Please design the landing leg for a 25 kg vertical take-off drone: one piece across the belly that carries a foot on each side. There are two per aircraft, 300 a year.

The belly is flat and stands 186 mm above the ground. Two M5 screws hold the leg from below, at x = ±20 from the middle, into a rigid plate 80 mm wide inside the hull. The bought rubber feet are 15 mm high and 30 mm across, each held by an M5 screw from underneath. Put them at least 450 mm apart so that the aircraft doesn't tip.

The worst landing brings 16.7 kg down on one leg at 1.5 m/s with no lift left. Nothing may bend for good, and the belly may not sink by more than 70 mm, because a propeller turns behind it.

The landing brings 19 J plus the work of the weight on the way down, so the leg has to be a spring. I make it a leaf in 7075-T6, which stores more energy per gram than softer alloys because it yields only at about 500 MPa.

It is 6 mm thick and 44 mm wide to the end of the first bend, then tapers to 22 mm at the ankle, since the moment falls toward the foot. The feet stand 520 mm apart. Each side gives about 10 N/mm if the screws hold the middle firmly. The leg then sinks 51 mm under 533 N a foot, and 533 N x 222 mm on 264 mm³ is 450 MPa where the bend begins. If the screws hold nothing, it is softer: 61 mm, and about 455 MPa at the 5.5 mm holes. Either way it has a tenth in hand.

The blank is laser-cut and bent four times by 45 degrees. The inside radius is 48 mm, eight times the thickness, because this temper cracks in tight bends.

The part in CadQuery (millimetres):

```python
"""Leg bow. z = 0 is the middle of the leaf's thickness at the top, 3 mm under the belly."""

import math
import cadquery as cq

WING_Z = 320  # the wing's height above the ground
CLEAR = {3: 3.4, 4: 4.5, 5: 5.5, 6: 6.6}  # clearance holes
BELLY_Z = -134  # the belly's height, measured from the wing
LEG_W = 44
LEG_TOE_W = 22
LEG_T = 6
LEG_TOP = 38
LEG_R = 51
LEG_SLOPE = 45
LEG_TOE = 30
LEG_SCREW_X = 20
FOOT_D = (30, 25)
FOOT_H = 15


def sin(degrees):
    return math.sin(math.radians(degrees))


def cos(degrees):
    return math.cos(math.radians(degrees))


LEG_DROP = WING_Z + BELLY_Z - LEG_T - FOOT_H
LEG_SHANK = (LEG_DROP - 2 * LEG_R * (1 - cos(LEG_SLOPE))) / sin(LEG_SLOPE)
LEG_HIP = LEG_TOP + LEG_R * sin(LEG_SLOPE)
LEG_ANKLE = LEG_HIP + LEG_SHANK * cos(LEG_SLOPE)
LEG_END = LEG_ANKLE + LEG_R * sin(LEG_SLOPE) + LEG_TOE
FOOT_X = LEG_END - FOOT_D[0] / 2


def leg_outline(hip, ankle, end):
    """Full width as far as the hip, and tapered from there to the ankle."""
    half = [(-end, LEG_TOE_W / 2), (-ankle, LEG_TOE_W / 2), (-hip, LEG_W / 2), (hip, LEG_W / 2), (ankle, LEG_TOE_W / 2), (end, LEG_TOE_W / 2)]
    return cq.Workplane("XY").polyline([(x, -y) for x, y in half] + half[::-1]).close()


hip_z = -LEG_R * (1 - cos(LEG_SLOPE))
ankle_z = hip_z - LEG_SHANK * sin(LEG_SLOPE)
heel_x = LEG_END - LEG_TOE

line = (
    cq.Workplane("XZ")
    .moveTo(-LEG_END, -LEG_DROP)
    .lineTo(-heel_x, -LEG_DROP)
    .tangentArcPoint((-LEG_ANKLE, ankle_z), relative=False)
    .lineTo(-LEG_HIP, hip_z)
    .tangentArcPoint((-LEG_TOP, 0), relative=False)
    .lineTo(LEG_TOP, 0)
    .tangentArcPoint((LEG_HIP, hip_z), relative=False)
    .lineTo(LEG_ANKLE, ankle_z)
    .tangentArcPoint((heel_x, -LEG_DROP), relative=False)
    .lineTo(LEG_END, -LEG_DROP)
    .wire()
)

bow = (
    cq.Workplane(cq.Plane((-LEG_END, 0, -LEG_DROP), (0, 1, 0), (1, 0, 0)))
    .rect(LEG_W + 2, LEG_T)
    .sweep(line)
    .intersect(leg_outline(LEG_HIP, LEG_ANKLE, LEG_END + 1).extrude(LEG_DROP + LEG_T, both=True))
)
for x, z, diameter in ((LEG_SCREW_X, 0, CLEAR[5]), (FOOT_X, -LEG_DROP, 5)):
    holes = (
        cq.Workplane("XY", origin=(0, 0, z))
        .pushPoints([(x, 0), (-x, 0)])
        .circle(diameter / 2)
        .extrude(LEG_T, both=True)
    )
    bow = bow.cut(holes)

result = bow
```
